A prosthetic thumb needs a fixed, curved rail to turn on at its knuckle and lock against. All sizes count from the knuckle's centre; angles from the straight thumb, positive to the back. The rail screws onto a cylinder of 13 mm radius with M2 holes in pairs 5.5 mm apart, at +48 and -102 degrees. The thumb's first segment rides round it for 74 degrees toward the palm on a 68-degree shoe, which spans -30 to +38 degrees on the straight thumb, and may not come off. It must hold in steps of 10 degrees or finer over at least 60 degrees, against 59 N m toward the back, and click freely toward the palm. The locking lever pivots at X 25.2, Z 4.6, and meets the rail at +32 degrees with two noses, 1.35 to 3.05 mm from the middle. Between them a link 2.5 mm thick turns on a 1.5 x 8 mm dowel at radius 14.45, +7.5 degrees, and pulls 1.9 kN. Two prop tails, 3.25 to 4.05 mm from the middle, must be pushed at both ends of travel; on the straight thumb their tips, of 0.45 mm radius, lie at radius 16.15, -10.4 degrees. Sweat and washing; 200 a year.

The teeth decide the material. On a lever of about 12.8 mm, 59 N m becomes 4.6 kN. The noses offer at most 3.4 x 1.4 mm of flank, so the stress is at least 960 MPa. That calls for stainless 420, milled soft, hardened to 50 HRC and passivated. But the gaps' round roots take 0.63 mm of that flank: until the rounds bed in and share the load, the flat 0.74 mm bears 1.8 GPa, above this steel's yield of about 1.4 GPa. Full load can bruise the teeth, so load the first thumb to 59 N m in each gap, and see that it still holds and releases, before more are made.

Eleven gaps, 1.1 mm deep and 7 degrees apart, hold over 70 degrees. The holding flank leans 38 degrees from the radius, which aims its push at the lever's pivot, so load doesn't lift the lever. The gaps have round roots of 0.52 mm.

The band is 3.5 mm thick and 11.6 mm wide. Its edges are undercut to radius 15, so that the segment's lips can hook beneath, and a wider pad at the palm end stops the segment. A slot 2.7 mm wide lets the link swing. Long grooves beside it guide the prop's tails, and their ends push them; a second, short groove lies ahead of each. The screw heads are sunk 1 mm below the running face.

CAD program (build123d, mm):

```python
"""Thumb track."""

import math
from types import SimpleNamespace
from build123d import *

PIN_D = 1.5
PIN_GRIP = 0.01
LEAD_IN, KNOCK_OUT, DRILL_POINT = 0.25, 1.0, 0.6  # a pin's bore has a countersunk mouth, and a punch hole in its sloping floor
PIN_BOND = 0.03  # the link's pin slips into the hardened track and is set with retaining compound, so that no press strains it
M2 = SimpleNamespace(d=2.0, pitch=0.4, length=5, clear=2.2, head=3.8, head_h=1.2, seat=4.0, socket=1.75)
HOLE_Y = 2.75  # half the pitch of each pair of mounting screws
TRACK_IN, TRACK_OUT, TRACK_HALF, TRACK_EDGE = 13.0, 16.5, 5.8, 0.3
RAIL_R, RAIL_Y = 15.0, 4.7  # rebate under each edge
TRACK_ENDS, END_PAD_Y, END_PAD_CORNER = (-113, 61), 6.7, 1.5  # the wider pad at the palm end stops the first segment
TRACK_HOLES, TRACK_TAIL, TRACK_CORNER = (-102, 48), 2.7, 2.5  # the upper seats leave the first tooth whole; the round end lies so far behind them
SCREW_R = 15.5  # top of the sunk screw heads
TOOTH_STEP, LOCKS, NOSE_AT = 7, 11, 32  # eleven lock positions; where the pawl stands on the straight digit
RAMP, TOOTH_DEPTH, RUN_OUT = 41, 1.1, 0.6  # the flank that clicks, from the radius; slope of each gap's ends
ROOT_R = 0.52  # round floors of the channels and of the tooth gaps
CHANNEL_Y, CHANNEL, SHORT_CHANNEL = (3.1, 4.2), (15.45, -83.3, -8.1), (15.9, -4.2, 17.0)  # place across, then each channel's floor and ends: one end of the long channel trips the prop, its other end resets it
KNUCKLE_RANGE = 74  # ten teeth, and four degrees more to trip the prop
SHOE_ENDS = (-30, 38)
LEVER_Y = 1.9
SLOT_Y = 1.35
LINK_EYES = {PIN_D: 1.35, 2.5: 2.3, 3.0: 2.55}  # the radius of an eye round each size of pin
FINGER_COIL = SimpleNamespace(wire=0.8, width=0.7, radius=4.05, turns=9.5, pitch=0.72, preload=115, room=4.0, legs=(3.3, 6.6), rake=14)
THUMB_COIL = SimpleNamespace(wire=0.9, width=0.8, radius=4.05, turns=9.5, pitch=0.85, preload=100, room=4.9, legs=(4.3, 7.6), rake=0)
PIP = SimpleNamespace(half=7.9, ear=5.9, ear_t=1.9, drum=7.8, belly=5.95, bore=7.0, stop=4.44, coil=FINGER_COIL, eye=(6.2, -8.5), pin=(3.0, 10), lug=2.9, way_in=102)
IP = SimpleNamespace(half=7.3, ear=5.9, ear_t=1.35, drum=6.8, belly=6.8, bore=6.0, stop=4.49, coil=THUMB_COIL, eye=(10.7, -9.8), pin=(PIN_D, 10), lug=1.8, way_in=94)
FINGER = SimpleNamespace(
    length=41, hinge=PIP, anchor=(13.2, 14.5), anchor_pin=(2.5, 8), slots=((1, -6.5, 9.2), (-60, -9.5, 2.8)), riser=35, teeth=4.1, root=0,
    pivot=(25.0, 3.85), pivot_pin=(4.0, 12), pivot_floor=-5.7, boss=2.55, crest=(18.3, 5.65), link_room=((13, 10.0), (23.8, 1.7)),
    button=(30.0, 4.8, 4.1), button_top=8.0, well=4.3, neck=2.95, roof=1.2, slot_from=27.2, leg_room=(8.6, -0.7), scoop=((-5.7, -1.4), (-7.4, -1.4), (-12.2, -7.4)),
    skin=((9, 9.4, -9.3, 13.2, 3.5), (14, 8.4, -8.4, 11.1, 3.5), (19, 7.65, -7.5, 9.25, 3.5), (24, 7.25, -7.0, 8.2, 3.5),
          (30, 7.0, -6.9, 7.45, 3.15), (36, 7.2, -6.8, 7.5, 2.8), (41, 7.6, -6.7, 8.0, 2.8), (46, 7.7, -6.7, 8.0, 2.9)))
THUMB = SimpleNamespace(
    length=47, hinge=IP, anchor=(14.45, 7.5), anchor_pin=(PIN_D, 8), slots=((1, -4.2, 9.2), (-60, -9.5, 2.2)), riser=38, teeth=3.1, root=ROOT_R,
    pivot=(25.2, 4.6), pivot_pin=(3.0, 10), pivot_floor=-5.0, boss=2.05, crest=(18.4, 5.72), link_room=((13, 12.2), (23.3, 5.1)),
    button=(34.5, 6.3, 5.0), button_top=8.4, well=3.7, neck=LEVER_Y, roof=1.2, slot_from=26.2, leg_room=(6.7, -3.6), scoop=((-5.4, -2.0), (-10.4, -7.4)),
    skin=((9, 9.0, -9.3, 12.6, 3.5), (12, 8.55, -8.8, 12.25, 3.5), (15, 8.1, -8.25, 11.8, 3.5, 0.2), (18, 7.7, -7.75, 11.2, 3.4, 0.7), (21, 7.4, -7.4, 10.55, 3.3, 1.5),
          (24, 7.2, -7.2, 9.65, 3.2, 2.1), (27, 6.8, -7.05, 7.6, 3.1, 1.3),
          (30, 6.9, -7.0, 7.4, 3.1, 0.4), (33, 7.1, -6.9, 7.7, 3.0), (37, 7.15, -6.8, 7.6, 3.0), (41, 7.15, -6.8, 7.4, 3.0), (45, 7.15, -6.7, 7.2, 2.9),
          (49, 6.9, -6.4, 7.0, 2.7), (53, 5.9, -5.4, 6.2, 2.4)))


def sin(degrees):
    return math.sin(math.radians(degrees))


def cos(degrees):
    return math.cos(math.radians(degrees))


def polar(radius, angle):
    return radius * cos(angle), radius * sin(angle)


def plus(a, b):
    return a[0] + b[0], a[1] + b[1]


def at(point, y=0.0):
    """The place of a point of the side view."""
    return Pos(point[0], y, point[1])


def lanes(y0, y1):
    """Sketch planes of a pair of features that lie from y0 to y1 on each side."""
    return Plane.XZ.offset(y0), Plane.XZ.offset(-y1)


def radial(angle, radius=0.0):
    """A plane square to the radius at that angle: its X runs along the arc, its Y across."""
    return Plane(origin=(radius * cos(angle), 0, radius * sin(angle)), x_dir=(sin(angle), 0, -cos(angle)), z_dir=(cos(angle), 0, sin(angle)))


def outline(*points):
    """Adds a polygon to the open sketch, whichever way its points run."""
    area = sum(a[0] * b[1] - a[1] * b[0] for a, b in zip(points, points[1:] + points[:1]))
    return Polygon(*(points if area > 0 else points[::-1]), align=None)


def sector(inner, outer, start, end):
    with BuildSketch(Plane.XZ) as face:
        with BuildLine():
            for radius in (inner, outer):
                CenterArc((0, 0), radius, start, end - start)
            for angle in (start, end):
                Line(polar(inner, angle), polar(outer, angle))
        make_face()
    return face.sketch


def notch(apex, angle, lead, trail, length, radius=0.0):
    """A vee about the radius at that angle: a tooth gap, or the nose that stands in it."""
    tip = polar(apex, angle)
    with BuildSketch(Plane.XZ) as face:
        outline(tip, plus(tip, polar(length / cos(lead), angle + lead)), plus(tip, polar(length / cos(trail), angle - trail)))
        if radius:
            fillet(face.vertices().sort_by_distance(tip)[0], radius)
    return face.sketch


def ring(inner, outer, half, edge=0.0):
    """A band about Y, with round outer edges."""
    with BuildPart() as band:
        with BuildSketch() as section:
            with Locations((-inner, 0)):
                Rectangle(outer - inner, 2 * half, align=(Align.MAX, Align.CENTER))
            if edge:
                fillet(section.vertices().group_by(Axis.X)[0], edge)
        revolve(axis=Axis.Y)
    return band.part


def reamed(diameter, bonded):
    """The bore for a dowel. The thick ones take twice the interference."""
    return diameter + PIN_BOND if bonded else diameter - PIN_GRIP * (1 if diameter < 3 else 2)


def pin_bore(place, diameter, mouth, floor=-15, bonded=False):
    """The bore that holds a dowel put in from +Y: a lead-in at its mouth, and a floor to stop on."""
    grip = reamed(diameter, bonded) / 2
    with BuildSketch(Plane(place)) as section:
        outline((0, -16), (KNOCK_OUT / 2, -16), (KNOCK_OUT / 2, floor - DRILL_POINT * (grip - KNOCK_OUT / 2)), (grip, floor), (grip, mouth - LEAD_IN), (grip + LEAD_IN, mouth), (grip + LEAD_IN, 15), (0, 15))
    revolve(section.sketch, place.y_axis, mode=Mode.SUBTRACT)


def pair(plane, y):
    """The places of two screws, y to each side."""
    return [plane.location * Pos(0, way * y, 0) for way in (-1, 1)]


def seat_rim(screw):
    """The height of a countersink's rim, from the top of the head."""
    return (screw.seat - screw.d) / 2 - screw.head_h


def screw_seats(screw, places):
    """Countersunk holes for heads whose tops lie at these places."""
    with Locations(*places):
        Cylinder(screw.clear / 2, 6, align=(Align.CENTER, Align.CENTER, Align.MAX), mode=Mode.SUBTRACT)
        with Locations((0, 0, seat_rim(screw))):
            Cone(screw.clear / 2, screw.seat / 2, (screw.seat - screw.clear) / 2, align=(Align.CENTER, Align.CENTER, Align.MAX), mode=Mode.SUBTRACT)
            Cylinder(screw.seat / 2, 7, align=(Align.CENTER, Align.CENTER, Align.MIN), mode=Mode.SUBTRACT)


def tooth_row(y0, y1):
    """The band that a row of tooth gaps lies in. Their ends slope"""
    root, rise = TRACK_OUT - TOOTH_DEPTH, TOOTH_DEPTH + 1
    with BuildPart() as band:
        with BuildSketch():
            outline(*[(-root - h, y0 - h * RUN_OUT) for h in (-0.2, rise)], *[(-root - h, y1 + h * RUN_OUT) for h in (rise, -0.2)])
        revolve(axis=Axis.Y)
    return band.part


def tooth_gaps(digit):
    """Angle and ends of each gap. A finger has two rows, with a rib behind the link's slot."""
    for k in range(LOCKS):
        for ends in ((-digit.teeth, -SLOT_Y), (SLOT_Y, digit.teeth)) if digit is FINGER and k < 2 else ((-digit.teeth, digit.teeth),):
            yield NOSE_AT - k * TOOTH_STEP, ends


def channels(digit):
    return (CHANNEL,) if digit is FINGER else (CHANNEL, SHORT_CHANNEL)


def channel(floor, start, end):
    """The round-cornered groove that a tail of the prop runs in."""
    with BuildPart() as groove:
        extrude(sector(floor, TRACK_OUT + 2, start, end), amount=(CHANNEL_Y[1] - CHANNEL_Y[0]) / 2 + 0.01, both=True)
        fillet(groove.edges(), ROOT_R)
    return groove.part


TRACK_BOSS = LINK_EYES[FINGER.anchor_pin[0]]
digit = THUMB

grooves = [channel(*sizes) for sizes in channels(digit)]
gaps = [extrude(notch(TRACK_OUT - TOOTH_DEPTH, angle, digit.riser, RAMP, TOOTH_DEPTH + 0.02, digit.root), TRACK_HALF, both=True) & tooth_row(*ends) for angle, ends in tooth_gaps(digit)]
stop = SHOE_ENDS[0] - KNUCKLE_RANGE
with BuildPart() as track:
    extrude(sector(TRACK_IN - 1, TRACK_OUT + 1, stop - 1, TRACK_ENDS[1]), amount=END_PAD_Y, both=True)
    add(ring(TRACK_IN, TRACK_OUT, TRACK_HALF, TRACK_EDGE), mode=Mode.INTERSECT)
    with BuildSketch(radial(TRACK_HOLES[1], TRACK_IN - 1)):
        with Locations((-TRACK_TAIL, 0)):
            Rectangle(2 * TRACK_CORNER, 20)
            RectangleRounded(10, 2 * TRACK_HALF + 0.02, TRACK_CORNER, align=(Align.MIN, Align.CENTER), mode=Mode.SUBTRACT)
    extrude(amount=6, mode=Mode.SUBTRACT)
    with BuildSketch(*lanes(RAIL_Y, TRACK_HALF + 1)):
        Circle(RAIL_R)
    extrude(amount=TRACK_HALF + 1 - RAIL_Y, mode=Mode.SUBTRACT)
    extrude(sector(TRACK_IN, TRACK_OUT, TRACK_ENDS[0], stop - 0.1), amount=END_PAD_Y, both=True)
    fillet([e for e in track.edges().filter_by(GeomType.LINE) if abs(e.center().Y) > TRACK_HALF and e.center().X < -TRACK_IN * sin(20)], END_PAD_CORNER)
    with BuildSketch(*lanes(RAIL_Y, END_PAD_Y)):  # relief for the lips' corners
        with Locations(polar(RAIL_R - 0.6, stop + 1.7)):
            Circle(0.8)
    extrude(amount=END_PAD_Y - RAIL_Y, mode=Mode.SUBTRACT)
    if digit is FINGER:  # the boss round the link's pin also keys the track to its seat
        with Locations(at(polar(*digit.anchor))):
            Cylinder(TRACK_BOSS, 2 * RAIL_Y, rotation=(90, 0, 0))
    add(gaps, mode=Mode.SUBTRACT)
    with Locations(*[(0, way * sum(CHANNEL_Y) / 2, 0) for way in (1, -1)]):
        add(grooves, mode=Mode.SUBTRACT)
    for angle, start, end in digit.slots:
        with BuildSketch(radial(angle, 9)):
            with Locations(((start + end) / 2, 0)):
                SlotOverall(end - start, 2 * SLOT_Y)
        extrude(amount=9, mode=Mode.SUBTRACT)
    diameter, length = digit.anchor_pin
    pin_bore(at(polar(*digit.anchor)), diameter, RAIL_Y, -length / 2, bonded=True)
    for angle in TRACK_HOLES:
        screw_seats(M2, pair(radial(angle, SCREW_R), HOLE_Y))

result = track.part
```
